A floor-standing machine has its gearmotor in a steel box, and this cover closes the opening at the rear through which the motor slides out for service. The opening is 340 mm wide and 206 mm high, with its lower edge level with the top of the plinth, whose rear face is flush with the box. Four M4 threads lie 182 mm either side of the opening's centre and 80 mm above and below it. Two floor lugs begin 14 mm below the opening's lower edge. The motor's fan cowl, 50 mm inside, draws its air through the cover, and fingers must stay out. The room is dusty with coating powder, there is no load beyond handling, and 120 are needed a year.

The cover has to pass air, stop fingers and come off easily. I laser-cut it from 1.2 mm aluminium sheet: it weighs about a quarter of a kilogram and needs no folds.

At 384 x 220 mm it laps the opening by 22 mm at each side, which leaves room for the screws, and by 7 mm above and below. The lower lap rests on the plinth and stays 7 mm clear of the lugs.

Air enters through two rows of ten slanted slots, each 66 x 6 mm, about 78 cm² in all. The 6 mm width keeps fingers out, and the webs between slots are about 10 mm wide. The screw holes are 5.5 mm for M4, so the cover still fits when the welded box has drawn a little. The corners are rounded to 8 mm.

CAD program (CadQuery, mm):

```python
"""Hatch."""

import cadquery as cq

SIDES = (1, -1)
CLEAR = {3: 3.4, 4: 4.5, 5: 5.5, 6: 6.6, 8: 9, 10: 11}  # clearance holes
SKIN_T = 1.2
VENT_H = 78
VENT_PITCH = 19
VENT_SLOTS = 10
HATCH_W = 340
HATCH_H = 206
HATCH_HOLES = [(s * 182, z) for s in SIDES for z in (-80, 80)]


result = (
    cq.Workplane("XY")
    .box(HATCH_W + 44, HATCH_H + 14, SKIN_T, centered=(True, True, False))
    .edges("|Z")
    .fillet(8)
    .faces(">Z")
    .workplane()
    .rarray(VENT_PITCH, VENT_H, VENT_SLOTS, 2)
    .slot2D(66, 6, 120)
    .cutThruAll()
    .faces(">Z")
    .workplane()
    .pushPoints(HATCH_HOLES)
    .hole(CLEAR[5])
)
```
